A coil spring keeps a rubber track tight. Its fixed end needs a seat that passes the force to a nut on a threaded rod and keeps the spring centred on that rod.

The spring is 88 mm outside, of 16 mm wire, with ground ends. The rod is M20 and runs through the spring's middle. The nut behind the seat is 30 across flats. The force is 7.7 kN at rest and 19.3 kN when a stone pushes the track's idler fully back. The seat sits in the open above the track frame, in mud and water. 600 a year.

Everything here is round about the rod, so the seat is turned from C45 bar, parted off and faced. Zinc plating keeps rust out of the bore.

The flange is 88 mm across, to carry the spring's whole ground end. The wire's middle presses at a radius of 36, and the thick centre begins at 27. With 19.3 kN the 10 mm flange sees 6 × 19,300 × 9 / (2π × 27 × 10²) = 61 MPa there.

The spring is 56 inside. A 54 mm pilot, 15 high, enters it with 1 mm of play all round and has a chamfer to find its way in. It also makes the seat 25 mm thick over the nut, whose ring-shaped face, at least 27.7 mm across, presses with up to 75 MPa. The 21 mm bore slides over the M20 thread.

The part in CadQuery (millimetres):

```python
"""Spring seat."""

import cadquery as cq

SPRING_D = 88
SPRING_WIRE = 16
SEAT_T = 10
SEAT_BORE = 21

r, pilot = SPRING_D / 2, SPRING_D / 2 - SPRING_WIRE - 1

# outline (radius, z), revolved about z
result = (
    cq.Workplane("XZ")
    .polyline([
        (SEAT_BORE / 2, 0),
        (r, 0),
        (r, SEAT_T),
        (pilot, SEAT_T),
        (pilot, SEAT_T + 14),
        (pilot - 1, SEAT_T + 15),
        (SEAT_BORE / 2, SEAT_T + 15),
    ])
    .close()
    .revolve(360, (0, 0, 0), (0, 1, 0))
)
```
